The brush roller of a robot vacuum is driven from its left end. This housing holds the motor, gears and output bearing, and hangs on the floating roller carrier. Yearly need: 50,000.

Positions are (y forward, z up) from the floor under the robot's centre; u runs outward from the motor's face.
- Output: (−20, 19.5), 1,200 rpm, 0.18 N m peak. Sealed bearing 12 × 18 × 4 mm at u 1.6. Its 12 mm journal runs inward through a 15 mm slot in the carrier.
- Gear pins, 2 × 18 mm, from u −1.2: (−28.3, 37.3), where the carrier has a 4.8 mm hole, and (−25.6, 52.4).
- Motor: (−10.8, 54.5), nose 6.2 mm, M3 screws 17 mm apart.
- Gear tip radii: 9.3, 11.6 and 12.3 mm, output first; u 2.6 to 13.2. A screwed cover closes at u 14.
- Carrier screws, 2.9 mm: (4.8, 15.5) and (−44.8, 15.5).

Hair winds towards the bearing.

Hair is the main enemy, so the case grows a spigot round the journal: 14.7 mm outside, 12.6 mm inside, standing 2.2 mm out from the floor, into the carrier's slot. It leaves 0.3 mm round the shaft, which holds wound hair back from the bearing's seal, and it also locates the case. A single hair, about 0.05 to 0.1 mm thick, can still creep through, so the journal must be cleared of hair whenever the roller is taken out. The boss of the lower gear pin enters the carrier's 4.8 mm hole and sets the case's angle, and two screws hold it there.

I mould it in PA6, with every bore cored along u so that gear centres and bearing seat come from one tool.

The floor is 2 mm thick. The 1.7 mm wall follows the gears with 0.7 to 0.9 mm to spare. The bearing sits in a 17.94 mm bore inside a 22 mm boss, and a shallow relief behind it keeps the inner ring from rubbing. Blind 4.6 mm bosses hold the pins, and two more bosses take the cover's screws.

CAD program (CadQuery, mm):

```python
"""Roller gear case. Drawn with x forward, y up and z along u; the last step mirrors it, so in the finished part x points to the rear."""

import math
import cadquery as cq

SIDES = (1, -1)


def polar(radius, angle, centre=(0, 0)):
    return centre[0] + radius * math.cos(math.radians(angle)), centre[1] + radius * math.sin(math.radians(angle))


WALL = 2.0
DRAFT = 0.6
SKIN_DRAFT = 1.0
PLAY, LAND = 0.2, 2.8  # a seat is plain for the length of its land, and drafted beyond
BIG = dict(clear=3.3)  # thread-forming screw 2.9
SMALL = dict(pilot=1.85, boss=4.8)  # thread-forming screw 2.2
PLANE_A = (2.6, 7.6)
CASE_DEEP = 14
CASE_WALL = 1.7
PIN_D = 2
PIN_U = -1.2
PIN_BOSS = 4.6
SHIFT = 0.4
PINION, FIRST_WHEEL = (0.5, 12, SHIFT), (0.5, 48, -SHIFT)  # module, teeth, profile shift
FIRST_PINION = (0.7, 12, SHIFT)
IDLER_WHEEL, ROLLER_WHEEL = (0.7, 32, -SHIFT), (0.7, 24, SHIFT)
MOTOR_HOLES = 17
MOTOR_NOSE = 6.2


def centres(a, b):
    return a[0] * (a[1] + b[1]) / 2


ROLLER = (-20, 19.5)
IDLER_AT = polar(centres(IDLER_WHEEL, ROLLER_WHEEL), 115, ROLLER)
ROLLER_FIRST_AT = polar(centres(FIRST_PINION, IDLER_WHEEL), 80, IDLER_AT)
ROLLER_MOTOR_WAY = 8
ROLLER_MOTOR_AT = polar(centres(PINION, FIRST_WHEEL), ROLLER_MOTOR_WAY, ROLLER_FIRST_AT)
ROLLER_MOTOR_SCREWS = [polar(MOTOR_HOLES / 2, ROLLER_MOTOR_WAY + side * 90, ROLLER_MOTOR_AT) for side in SIDES]
ROLLER_CASE_SCREWS = [(-42.5, 45.5), (-9, 33)]
HEAD_SCREWS = [(ROLLER[0] + side * 24.8, 15.5) for side in SIDES]
DRIVE_BEARING = (12, 18, 4)
DRIVE_BEARING_U = 1.6
JOURNAL_D = DRIVE_BEARING[0]


def discs(d, points, start, end):
    return cq.Workplane("XY", origin=(0, 0, start)).pushPoints(points).circle(d / 2).extrude(end - start)


def cones(d, points, start, end, draft=DRAFT):
    """Discs, true at start, drawn to end and narrowing by the draft."""
    height = abs(end - start)
    end_radius = d / 2 - height * math.tan(math.radians(draft))
    cone = cq.Solid.makeCone(d / 2, end_radius, height, cq.Vector(0, 0, start), cq.Vector(0, 0, end - start))
    return cq.Workplane("XY").pushPoints(points).eachpoint(lambda at: cone.moved(at))


def hull(*circles, grow=0, z=0):
    """The taut band round circles (centre, radius), given anticlockwise."""
    circles = [(c, r + grow) for c, r in circles]
    ways = [
        math.degrees(math.atan2(b[1] - a[1], b[0] - a[0]) - math.acos((ra - rb) / math.dist(a, b)))
        for (a, ra), (b, rb) in zip(circles, circles[1:] + circles[:1])
    ]
    band = cq.Workplane("XY", origin=(0, 0, z)).moveTo(*polar(circles[0][1], ways[-1], circles[0][0]))
    for k, (centre, r) in enumerate(circles):
        ahead, r_ahead = circles[(k + 1) % len(circles)]
        sweep = (ways[k] - ways[k - 1]) % 360
        band = band.threePointArc(polar(r, ways[k - 1] + sweep / 2, centre), polar(r, ways[k], centre))
        band = band.lineTo(*polar(r_ahead, ways[k], ahead))
    return band.close()


def seat_hole(d, points, floor, mouth, land=LAND):
    """A hole that grips: plain at its floor, and opening toward the mouth."""
    end = floor + math.copysign(land, mouth - floor)
    return discs(d, points, floor, end).union(cones(d, points, end, mouth, -SKIN_DRAFT))


def lead_in(d, points, mouth, way, size=0.4):
    """A chamfer at the mouth of bores that run on that way along z."""
    return cones(d + 2 * size, points, mouth, mouth + way * (size + 0.1), 45)


def roller_case_plan(grow=0, z=0):
    return hull((ROLLER, 12), (ROLLER_MOTOR_AT, 13.7), (ROLLER_FIRST_AT, 14.8), (IDLER_AT, 14.1), grow=grow, z=z)


def roller_case_prism(start, end, grow=0):
    """The case's plan, true at start, drawn to end and narrowing by the draft."""
    narrowing = abs(end - start) * math.tan(math.radians(DRAFT))
    wires = [roller_case_plan(grow, start).val(), roller_case_plan(grow - narrowing, end).val()]
    return cq.Workplane(obj=cq.Solid.makeLoft(wires, True))


outside, mouth = DRIVE_BEARING[1], DRIVE_BEARING_U + DRIVE_BEARING[2]
pins = [ROLLER_FIRST_AT, IDLER_AT]

case = (
    roller_case_plan().extrude(WALL)
    .union(hull(*((p, 3.8) for p in HEAD_SCREWS)).extrude(WALL))
    .union(discs(SMALL["boss"] + 0.4, ROLLER_CASE_SCREWS, 0, WALL))
    .union(roller_case_prism(WALL, CASE_DEEP))
    .cut(roller_case_prism(CASE_DEEP, WALL, -CASE_WALL))
    .union(cones(SMALL["boss"] + 0.4, ROLLER_CASE_SCREWS, WALL, CASE_DEEP))
)

# the bearing's seat, and a spigot that enters the carrier and holds wound hair back from the seal
case = (
    case.union(cones(outside + 4, [ROLLER], WALL, mouth))
    .union(discs(JOURNAL_D + 2.7, [ROLLER], 0, PIN_U - 1))
    .cut(seat_hole(outside - 0.06, [ROLLER], DRIVE_BEARING_U, mouth))
    .cut(lead_in(outside, [ROLLER], mouth, -1))
    .cut(discs(outside - 2.4, [ROLLER], DRIVE_BEARING_U - 0.4, DRIVE_BEARING_U))
    .cut(cones(JOURNAL_D + 0.6, [ROLLER], DRIVE_BEARING_U, PIN_U - 1))
    .cut(discs(BIG["clear"], HEAD_SCREWS, 0, WALL))
)

# pin seats
case = (
    case.union(discs(PIN_BOSS, pins, PIN_U - 1, PLANE_A[0] - PLAY))
    .cut(seat_hole(PIN_D - 0.05, pins, PIN_U, PLANE_A[0]))
    .cut(lead_in(PIN_D, pins, PLANE_A[0] - PLAY, -1, 0.3))
)

# motor seat and case screws
case = (
    case.cut(discs(MOTOR_NOSE + PLAY, [ROLLER_MOTOR_AT], 0, WALL))
    .cut(discs(BIG["clear"], ROLLER_MOTOR_SCREWS, 0, WALL))
    .cut(cones(SMALL["pilot"], ROLLER_CASE_SCREWS, CASE_DEEP, WALL + 2))
)

result = case.mirror("YZ")
```
